To suit bottles of different depth, a dispenser's suction pipe is made of two tubes, one sliding in the other. A small fitting on top of the inner tube has to close the gap between them. Without it the pump would draw air once the liquid falls below the outer tube's end.

- Outer tube: 6.5 mm bore, smooth fluoropolymer.
- Inner tube: 6 mm outside, 5 mm bore, also fluoropolymer, cut square. It can be warmed for assembly.
- The fitting slides 150 mm with the inner tube and must hold any position by friction.
- At most 8 mm may stand above the inner tube's end, or travel is lost.
- The reagent passes through it.
- Pulling the tubes apart takes an estimated 15 N at most.
- It meets water, ethanol and acids up to 1.8 g/mL, and steam at 121 °C. No metal or grease.
- 5,000 a year.

Sealing and sliding without grease, in acid, points to PTFE. It can't be melt-moulded, so this small round part is turned from rod, drilled and parted off.

- The lip is 6.7 mm across, 0.2 mm over the outer tube's bore. That squeeze seals the gap and provides the friction. The lip is 3 mm long, with a cone at each end so that it slides both ways without catching.
- The head is 6 mm high, within the 8 mm allowed. Its 6 mm underside rests on the inner tube's end.
- Below it a tail 7 mm long goes into the inner tube. Its 5.5 mm barb stretches the 5 mm bore by 10%, and the tube closes behind it on a 5.1 mm neck.
- The through-hole is 3.5 mm. It leaves 0.8 mm of wall at the neck, where a 15 N pull gives 15/10.8 mm² = 1.4 MPa.

The model, in build123d:

```python
"""Intake gland."""

from build123d import *

PRESS = 0.1
BARB = 1.1  # times the bore of its tube
PASSAGE = 3.5
INTAKE_OD = 8
INTAKE_BORE = 6.5
EXTENSION_D = 6
EXTENSION_BORE = 5
GLAND_H = 6
CUT = Mode.SUBTRACT


def outline(*corners, plane=Plane.XZ):
    """A face through corners (u, v), or (u, v, radius) where one is rounded."""
    with BuildSketch(plane) as sketch:
        Polygon(*[c[:2] for c in corners], align=None)
        for u, v, radius in (c for c in corners if len(c) == 3):
            fillet(sketch.vertices().sort_by_distance((u, v, 0))[0], radius)
    return sketch.sketch


def sector(inner, outer, middle, angle, z, height):
    wall = outline((inner, z), (outer, z), (outer, z + height), (inner, z + height)).face()
    return Solid.revolve(wall.rotate(Axis.Z, middle - angle / 2), angle, Axis.Z)


GLAND_LIP, GLAND_NECK = (INTAKE_BORE + 0.2) / 2, 4
GLAND = [(EXTENSION_BORE / 2 - 0.2, -7), (EXTENSION_BORE * BARB / 2, -4.5), (EXTENSION_BORE * BARB / 2, 0), (EXTENSION_D / 2, 0), (GLAND_LIP, 1), (GLAND_LIP, GLAND_H - 2), (EXTENSION_D / 2, GLAND_H)]

with BuildPart() as part:
    revolve(outline((PASSAGE / 2, GLAND[0][1]), *GLAND, (PASSAGE / 2, GLAND[-1][1])))
    add(sector((EXTENSION_BORE + PRESS) / 2, INTAKE_OD, 0, 360, -GLAND_NECK, GLAND_NECK), mode=CUT)  # leaves the hose barb

result = part.part
```
